- Job: take up the play of a microscope's cross slide in its dovetail groove, and show the slide's position on a millimetre scale.
- Datum: the stage's top face and the optical axis.
- The groove crosses the stage, which is 124.4 mm wide at its top, and is 5 mm deep with 60 degree flanks. Between the slide's rear flank and the groove's wall there is 2.7 mm, measured level.
- Five M2.5 set screws push forward through that wall, 2.4 mm below the top, at 0, 26 and 52 mm to either side of the axis.
- The slide travels 70 mm. The zero of its 9 mm long vernier, at the slide's rear edge, runs from 46.5 mm on the near side to 23.5 mm on the far side.
- Load: the rack's pinion, 51 mm to the near side, can push the slide rearward with 111 x tan 20° = 40 N.
- Grease, ethanol and immersion oil; 5 to 40 °C.
- Yearly need: 4,000.

The space is a leaning slot of constant section, so the gib is a strip sawn from bevelled brass bar. Brass runs well against the slide's anodised aluminium. The groove's front flank, in the softer cast aluminium of the stage, rubs on the same slide and wears too; the screws take up the play of both.

- **Section.** 2.5 mm wide and 4.9 mm high, leaning at the dovetail's 60 degrees. That leaves 0.2 mm for adjustment and 0.1 mm under the strip, so it bears on its flank and not on the groove's floor.
- **Length 122 mm.** It ends 1.2 mm inside each side of the stage and supports the slide over nearly the full width.
- **Five dimples** take the screw tips. They stop the slide from dragging the strip along. The near end screw stands 1 mm from the pinion's line, so the 40 N goes almost straight into it.
- **Scale on the top face.** 81 lines at 1 mm cover the 70 mm of travel and, but for its last 0.5 mm, the 9 mm vernier. The top is painted black for contrast; the running face stays bare.

The part in build123d (millimetres):

```python
"""X gib.

x runs along the strip from the optical axis toward the near side, y rearward from a line 47.5 mm behind the axis, and z up from the stage's top face.
FRONT and NEAR are the microscope's directions only in place; elsewhere they are just the strip's -x and -y.
"""

from math import radians, sin, tan
from build123d import *

CUT = Mode.SUBTRACT
UP = (0, 0, 1)
FRONT = (-1, 0, 0)
NEAR = (0, -1, 0)
GIB_T = 2.5
DOVETAIL = tan(radians(30))  # 60 degree guides
TICK = 0.15  # depth of the engraved scales
ACROSS = Plane.XZ  # outlines in (x, z); its normal is -y


def outline(points):
    """A face that looks up, through corners (x, y) or (x, y, radius)."""
    if sum(a[0] * b[1] - b[0] * a[1] for a, b in zip(points, [*points[1:], points[0]])) < 0:
        points = points[::-1]
    corners = []
    for before, (x, y, *r), after in zip([points[-1], *points], points, [*points[1:], points[0]]):
        at = Vector(x, y)
        a, b = ((Vector(p[:2]) - at).normalized() for p in (before, after))
        half = radians(a.get_angle(b) / 2)
        corners.append([at + a * (r[0] / tan(half)), at + (a + b).normalized() * (r[0] / sin(half) - r[0]), at + b * (r[0] / tan(half))] if r else [at])
    edges = []
    for corner, following in zip(corners, [*corners[1:], corners[0]]):
        edges += [Edge.make_three_point_arc(*corner)] if len(corner) == 3 else []
        edges += [Edge.make_line(corner[-1], following[0])]
    return Face(Wire(edges))


def prism(points, start, end, draft=0, on=Plane.XY, mode=Mode.ADD, blend=0):
    """Extrudes an outline from start to end, narrowing by the draft; blend rounds the edges at the end."""
    way = 1 if end > start else -1
    face, length = outline([(x, way * y, *r) for x, y, *r in points]), (0, 0, abs(end - start))
    solid = Solid.extrude_taper(face, length, draft) if draft else Solid.extrude(face, length)
    if blend:
        solid = solid.fillet(blend, solid.faces().sort_by(Axis.Z)[-1].edges())
    return add(Plane(on.offset(start).origin, on.x_dir, on.z_dir * way) * solid, mode=mode)


def ticks(first, step, count, tick):
    """A scale of V grooves on a face that looks up; every fifth is longer. tick: the way and length of a short one."""
    starts = [Vector(first) + Vector(step) * k for k in range(count)]
    return [(a, a + Vector(tick) * (1 if k % 5 else 1.5)) for k, a in enumerate(starts)]


def engrave(lines, depth=TICK):
    vee = outline([(0, -depth), (depth, 0), (-depth, 0)])
    add([Solid.extrude(Plane(a, x_dir=Vector(UP).cross(b - a), z_dir=b - a) * vee, b - a) for a, b in lines], mode=CUT)


def drilled(at, along, d, depth, **more):
    return dict(at=tuple(at), along=tuple(along), d=d, depth=depth, **more)


def holes(rows):
    tools = []
    for h in rows:
        d, depth = h.get("ream", h["d"]), h["depth"]
        side = [(h["tap"], 0), (h["tap"], h["tap_depth"]), (d, h["tap_depth"])] if "tap" in h else [(d, 0)]
        if "countersink" in h:
            side = [(h["countersink"], 0), (d, (h["countersink"] - d) / 2)]
        section = outline([(0, -0.5), (side[0][0] / 2, -0.5), *((d / 2, z) for d, z in side), (d / 2, depth), (0, depth + 0.3 * d)])
        tools.append(Plane(h["at"], z_dir=h["along"]) * Solid.revolve(ACROSS * section, 360, Axis.Z))
    add(tools, mode=CUT)


DIMPLE = 0.5


def gib_section(depth, **more):
    return [(d * DOVETAIL + t, -d) for d, t in ((depth[0], 0), (depth[0], GIB_T), (depth[1], GIB_T), (depth[1], 0))]


def gib_axes(spots, level, lean=0, **more):
    """Planes on the gib's back, looking along its screws."""
    return [Plane((x, level * DOVETAIL + GIB_T, -level), z_dir=Vector(NEAR).rotate(Axis.X, lean)) for x in spots]


def dimples(size, **gib):
    return [drilled(p.offset(-1).origin, p.z_dir, size + 0.1, 1 + DIMPLE) for p in gib_axes(**gib)]


def gib_strip(ends, scale=(), **gib):
    with BuildPart() as strip:
        prism(gib_section(**gib), *ends, on=Plane.YZ)
        holes(dimples(**gib))
        if scale:
            engrave(scale)
    return strip.part


STAGE_Z = (128.5, 146)
CROSS_X = (35, 47.5)
X_GIB = dict(place=Plane((CROSS_X[1], 0, STAGE_Z[1]), x_dir=NEAR, z_dir=UP).location, depth=(0, 4.9), ends=(-61, 61), spots=range(-52, 53, 26), level=2.4, size=2.5, wall=3.9,
             scale=ticks((48, 0.2, 0), FRONT, 81, (0, 1.4, 0)))  # the strip with the cross scale

result = gib_strip(**X_GIB)
```
